- Job: the flexible part of a vacuum cup; it seals on sheet metal and lifts it.
- Datum: top face of the aluminium connector's flange, on the axis; depths run down.
- Connector: flange 23 mm across to 4.5 mm, with a half-round groove 1.5 mm wide at 1.75 mm; then a 45 degree cone from 19.6 to 15.2 mm across, and a 15.2 mm stub ending at 10 mm. Its edges below the groove are rounded 0.4 mm, and a 5 mm air hole runs through its end.
- Room: 50 mm across, 25 mm deep.
- At 0.75 bar vacuum: 68 N pull, or 62 N sideways, on dry sheet.
- Travel at least 8 mm; slope 10 degrees any way; work radius down to 35 mm.
- Air path at least 10 mm², also when drawn down.
- No dents in 0.5 mm aluminium.
- Press oil; panels are painted later.
- 20,000 a year.

Oil rules out natural rubber and paint rules out silicone, so this is nitrile, moulded and bonded onto the connector.

Sideways grip sets the size: 62 N at friction 0.7 needs 89 N of pressing force, a 39 mm circle at 0.75 bar. The sealing edge is 41.7 mm across.

One fold with 1.3 mm walls plus the flattening lip gives 9.5 mm of travel. The crest is filled to a 1.8 mm inner radius, to stay round under load. The waist is 1.8 mm thick against snapping open.

The thin sealing edge stands 1.2 mm proud, so it can wrap curves. Behind it, a conical tread supports thin sheet, with drains for oil. Ribs and a bead stiffen the lip from above.

A 17.2 mm hub under the stub stops the sheet. Its eight channels keep 16.8 mm² open for air.

Release, side grip, slope, curve and dents need testing.

The model, in CadQuery:

```python
"""Cup body."""

import cadquery as cq
from math import asin, atan2, cos, hypot, radians, sin, tan

height = 28.8
boss_h = 7
collar_top = height - boss_h
boss_d = 20
boss_chamfer = 1
boss_root_r = 0.2
flange_d = 23
flange_h = 4.5
key_w = 1.5  # half-round groove that keys the rubber against pulling off
key_z = -1.75
buried_r = 0.4  # keeps the buried edges from cutting the rubber
stub_d = 15.2  # backs the hub
stub_depth = 10  # below the top of the flange
stub_cone = 2.2  # 45 degree cone between stub and flange
collar_d = 26
collar_foot = 17
neck_r = 1
crest_d = 31.7
crest_top = 11.5
crest_foot = 10.1
crest_ledge = 0.3
ledge_r = 0.3
edge_r = 0.1  # on the top of collar and rim, and on the band of the crest
upper_slope = 45
lower_slope = 38  # underside of the fold
waist_r = 1.2
shelf_d = 28.5
shelf_z = 5.3
rim_d = 42.3
rim_h = 1.5
bead_d = 38.7
bead_r = 0.9
ribs = 12
rib_w = 2.1
rib_edge_r = 0.5
rib_sink = 0.04  # a rib's ends run just under the faces that they blend into
wall = 1.3  # of both cones: thin enough for the fold to stack lower than the hub
waist_wall = 1.8  # stiffens the waist, so that the fold doesn't snap open under a load
fold_r = 1.8  # fills the crest to a stiff ring, which keeps the fold round when a load draws it open
roof_z = 15
roof_r = 0.5
root_z = 3.6  # underside of the lip at its root
root_r = 0.8
tread_knee_d = 23.4  # the tread is one cone from here to the sealing edge, so all of it comes to lie on the work
seal_land = 0.3
seal_w = 1  # the sealing edge stands proud of the tread and is thin, so it wraps curved work
seal_h = 1.2
seal_blend_r = 1
tread_rings = (25, 29.5, 34)  # grooves that collect the oil
drains = 24
groove_w = 1
groove_depth = 0.5
drain_dip = 0.1  # the drains run out into the hollow behind the sealing edge
stroke = 9.5  # the work meets the hub there
hub_d = 17.2  # just passes the waist, which the vacuum draws in to 17.5, and bears on it in shear
hub_bore_d = 6.5
hub_edge_r = 0.5
hub_channels = 8
channel_w = 1.5
channel_depth = 1.4  # the channels pass 17 mm2 with the hub on the work
rim_plane = cq.Plane.named("XY", (0, 0, -collar_top))
meridian = cq.Plane.named("XZ", (0, 0, -collar_top))
axis = ((0, 0, 0), (0, 1, 0))
upper_rise, lower_rise = tan(radians(upper_slope)), tan(radians(lower_slope))
cone_r = crest_d / 2 - crest_ledge
neck_in = ((collar_foot - crest_top) / upper_rise - (cone_r - collar_d / 2)) / 2
neck = (collar_d / 2 - neck_in, collar_foot - neck_in * upper_rise)
waist = (cone_r - (crest_foot - shelf_z) / lower_rise, shelf_z)
waist_centre = (waist[0] + waist_r / tan(radians(lower_slope / 2)), shelf_z + waist_r)
throat_r = waist_centre[0] - waist_r - waist_wall
upper_inside = crest_top - wall / cos(radians(upper_slope))
lower_inside = crest_foot + wall / cos(radians(lower_slope))
fold_in = (lower_inside - upper_inside) / (upper_rise + lower_rise)
fold = (cone_r - fold_in, upper_inside + fold_in * upper_rise)
throat = (throat_r, lower_inside - (cone_r - throat_r) * lower_rise)
roof = (cone_r - (roof_z - upper_inside) / upper_rise, roof_z)
lip_rise = (shelf_z - rim_h) / (rim_d / 2 - shelf_d / 2)
bead = (bead_d / 2, rim_h + (rim_d - bead_d) / 2 * lip_rise)
seal_r = rim_d / 2 - seal_land
tread_r = seal_r - seal_w
tread_rise = (root_z - seal_h) / (tread_r - tread_knee_d / 2)


def tread_z(r):
    """Height of the tread at radius r."""
    return min(root_z, seal_h + (tread_r - r) * tread_rise)


def outline(corners):
    """A closed face through (radius, height) corners; a third number rounds that corner."""
    points = [corner[:2] for corner in corners]
    sketch = cq.Sketch().polygon([*points, points[0]])
    for r, z, size in (corner for corner in corners if len(corner) == 3):
        sketch = sketch.reset().vertices(cq.selectors.NearestToPointSelector((r, z, 0))).fillet(size)
    return sketch.reset()


def connector_section():
    """Half section of the connector's outside, with the keying groove."""
    flange_r, stub_r = flange_d / 2, stub_d / 2
    turned = outline([
        (0, boss_h), (boss_d / 2 - boss_chamfer, boss_h), (boss_d / 2, boss_h - boss_chamfer), (boss_d / 2, 0, boss_root_r),
        (flange_r, 0), (flange_r, -flange_h, buried_r), (stub_r + stub_cone, -flange_h, buried_r),
        (stub_r, -flange_h - stub_cone, buried_r), (stub_r, -stub_depth, buried_r), (0, -stub_depth),
    ])
    return turned.push([(flange_r, key_z)]).circle(key_w / 2, mode="s").reset()


def rib_form():
    """One rib along +X: it rises out of the lip's cone at the shelf and runs into the top of the bead."""
    root = (shelf_d / 2, shelf_z - rib_sink)
    run, fall = bead[0] - root[0], root[1] - bead[1]
    slope = atan2(fall, run) - asin((bead_r - rib_sink) / hypot(run, fall))
    length = hypot(run, fall) * cos(atan2(fall, run) - slope)
    start = cq.Plane(origin=(root[0], 0, root[1] - collar_top), xDir=(0, 1, 0), normal=(cos(slope), 0, -sin(slope)))
    section = cq.Sketch().rect(rib_w, 2 * bead_r).vertices(">Y").fillet(rib_edge_r).reset()
    return cq.Workplane(start).center(0, -bead_r).placeSketch(section).extrude(length)


def outer_form():
    """The body's outer form, solid: collar, fold, waist and lip with its bead and ribs."""
    section = outline([
        (0, collar_top), (collar_d / 2, collar_top, edge_r), (collar_d / 2, collar_foot, neck_r), (*neck, neck_r),
        (cone_r, crest_top, ledge_r), (crest_d / 2, crest_top, edge_r), (crest_d / 2, crest_foot, edge_r), (cone_r, crest_foot, ledge_r),
        (*waist, waist_r), (shelf_d / 2, shelf_z), (rim_d / 2, rim_h, edge_r), (rim_d / 2, 0), (0, 0),
    ])
    section = section.push([bead]).circle(bead_r).reset().clean()
    rib = rib_form().val()
    all_ribs = cq.Workplane("XY").polarArray(0, 0, 360, ribs).eachpoint(lambda loc: rib.moved(loc))
    return cq.Workplane(meridian).placeSketch(section).revolve(360, *axis).union(all_ribs)


def inner_room():
    """The room inside the body: under the lip, in the fold and round the hub, with the tread's grooves and the hub's channels."""
    stub_z = collar_top - stub_depth
    section = outline([
        (0, 0), (seal_r, 0), (tread_r, seal_h, seal_blend_r), (tread_knee_d / 2, root_z), (throat_r, root_z, root_r),
        (*throat, waist_r + wall), (*fold, fold_r),
        (*roof, roof_r), (hub_d / 2, roof_z, roof_r), (hub_d / 2, stroke, hub_edge_r), (hub_bore_d / 2, stroke, hub_edge_r),
        (hub_bore_d / 2, stub_z), (0, stub_z),
    ])
    floor = [(r, tread_z(r) + groove_depth) for r in (throat_r - wall, tread_knee_d / 2, (tread_rings[-1] + groove_w) / 2)]
    tread = outline([*floor, (tread_r, seal_h - drain_dip), (tread_r, 0), (throat_r - wall, 0)])

    drain_start = throat_r - wall - groove_w
    grooves = (
        cq.Workplane(rim_plane)
        .polarArray((drain_start + seal_r) / 2, 0, 360, drains)
        .rect(seal_r - drain_start, groove_w)
        .extrude(shelf_z)
    )
    for ring_d in tread_rings:
        ring = cq.Workplane(rim_plane).circle((ring_d + groove_w) / 2).circle((ring_d - groove_w) / 2).extrude(shelf_z)
        grooves = grooves.union(ring)
    grooves = grooves.intersect(cq.Workplane(meridian).placeSketch(tread).revolve(360, *axis))

    channel_start = (hub_bore_d - channel_w) / 2  # inside the bore, where the channels are still apart
    channels = (
        cq.Workplane(rim_plane).workplane(offset=stroke - channel_depth)
        .polarArray((channel_start + throat_r) / 2, 0, 360, hub_channels)
        .rect(throat_r - channel_start, channel_w)
        .extrude(2 * channel_depth)
    )
    return cq.Workplane(meridian).placeSketch(section).revolve(360, *axis).union(grooves).union(channels)


blank, chamber, seat = outer_form(), inner_room(), connector_section()
body = blank.cut(chamber)
# Room of the connector, which stands in the mould
body = body.cut(cq.Workplane("XZ").placeSketch(seat).revolve(360, *axis))

result = body
```
